We need the cylindrical wall of a steam chamber, 600 a year. Heights start at its lower edge. Angles run anticlockwise from the right, seen from above.

It joins a dished bottom of 386 mm bore at height 0 and a turned mouth ring, 386 mm in bore and 3 mm thick at its edge, at 374 mm. Through the wall pass:

- 19.8 mm sockets at height 339: 156°, 172°, 188° and 204°
- 19.8 mm sockets at height 19: 45°, 80° and 105°
- a 16 mm pipe at height 159: 90°

Three lugs inside, at height 39 and at 30°, 150° and 270°, carry a floor plate, the basket and 20 kg of load. The basket is 364 mm across and drops in from above.

Saturated steam reaches 134 °C and 0.22 MPa, and the water test is at 0.33 MPa. Outside come 20 mm of insulation and then the legs, whose nearest corners are 223 mm from the axis.

A plain cylinder between two given 386 mm bores can be rolled from sheet, with no tool of its own. The blank is laser-cut from 3 mm 304 stainless, about 1,222 × 374 mm, then rolled and closed with one welded seam. It is passivated, because wet steam would find any weld left uncleaned.

Pressure asks little of it: 0.33 MPa × 193 mm / 3 mm = 21 MPa of hoop stress at the test, and about 2.5 times that at the edge of a hole. The 3 mm wall also matches the edge of the mouth ring, so that joint is a plain butt weld.

The seven socket holes are 20 mm and the pipe hole is 16.2 mm, which leaves 0.1 mm all round for welding. The lower holes keep 9 mm of wall below them and the upper ones 25 mm above, so no socket weld runs into an end weld. Between neighbouring upper holes there are more than 30 mm. The lugs are welded on and need no holes.

The model, in CadQuery:

```python
"""Shell. Heights here are from the ground under the machine: the shell's lower edge is at z = 311."""

import cadquery as cq
from math import cos, radians, sin

DECK = 735
BORE = 386
WALL = 3
CHAMBER = 515
R = BORE / 2
RIM_TOP = DECK + 6
RIM_H = 56
SUMP = RIM_TOP - CHAMBER
DISH_H = 85
SHELL_Z, SHELL_TOP = SUMP + DISH_H, RIM_TOP - RIM_H
SOCKET_D = 19.8
PIPE_D = 16
HIGH, LOW = 650, 330  # ports above the load, and between the water and the floor plate, where the air gathers
PORTS = {"exhaust": (156, HIGH), "gauge": (172, HIGH), "pressure": (188, HIGH), "limit": (204, HIGH), "purge": (45, LOW), "probe": (80, LOW), "fill": (105, LOW)}  # angle, height; the low ones lie behind the rear panel
RELIEF_ANGLE = 90
RELIEF_Z = 470


def around(r, angle):
    return r * cos(radians(angle)), r * sin(radians(angle))


def radial(angle, z, r=R):
    """On the chamber's wall, with z pointing outward and x down."""
    return cq.Plane(origin=(*around(r, angle), z), xDir=(0, 0, -1), normal=(*around(1, angle), 0))


SHELL_HOLES = [(*p, SOCKET_D + 0.2) for p in PORTS.values()] + [(RELIEF_ANGLE, RELIEF_Z, PIPE_D + 0.2)]

shell = (
    cq.Workplane("XY", origin=(0, 0, SHELL_Z))
    .circle(R + WALL)
    .circle(R)
    .extrude(SHELL_TOP - SHELL_Z)
)
for angle, z, d in SHELL_HOLES:
    shell = shell.cut(cq.Workplane(radial(angle, z)).circle(d / 2).extrude(10, both=True))

result = shell
```
